Job: an airtight joint between a robot vacuum's removable dirt bin and its fan.

The air leaves the bin through a 28 mm round hole in its flat rear wall. Facing that hole, on the same axis, is the fan's inlet sleeve. It ends in a flat soft ring, 30.4 mm inside and 38.2 mm outside, with a bevelled edge. With the bin in place the two faces are 2.0 mm apart. The user lifts the bin straight up and drops it back, so the faces slide past each other each time, perhaps daily.

The fan pulls 800 Pa. A leak here costs suction directly. The bin must still go down under its own weight and a light push. The piece stays on the bin. We need 100,000 a year.

The gap varies with two mouldings and a soft sleeve, so the seal has to be springy: a ring of soft closed-cell sponge rubber, 3 mm thick. Open cells would let air through the ring itself. In a 2 mm gap it is squeezed by a third, which takes up the tolerances. The estimated force is 8 N. Over 427 mm2 that is about 19 kPa, far above the 800 Pa of suction. With a friction of about 1 between rubber and the soft sleeve, the ring drags with about 8 N. It also presses the bin against the front wall of its well with the same 8 N, and there plastic on plastic, with a friction of about 0.3, adds some 2 N. The empty bin weighs only about 1 N, so it does not slide home by itself: it takes a push of about 9 N, which is still light for a hand. Wear from this sliding is to be tested.

The ring is 30 mm inside and 38 mm outside, so nearly all of its width meets the flat face of the sleeve. The bore is 2 mm larger than the bin's outlet, so a ring bonded slightly off centre does not hang into the air stream.

It is cut from the roll with a steel-rule die and bonded to the bin's wall.

CAD program (CadQuery, mm):

```python
"""Outlet seal."""

import cadquery as cq

BIN_OUTLET_D = 28
OUTLET_SEAL = 3

# sponge rubber, which presses with 8 N
seal = (
    cq.Workplane("XY")
    .circle((BIN_OUTLET_D + 10) / 2)
    .circle((BIN_OUTLET_D + 2) / 2)
    .extrude(OUTLET_SEAL)
)

result = seal
```
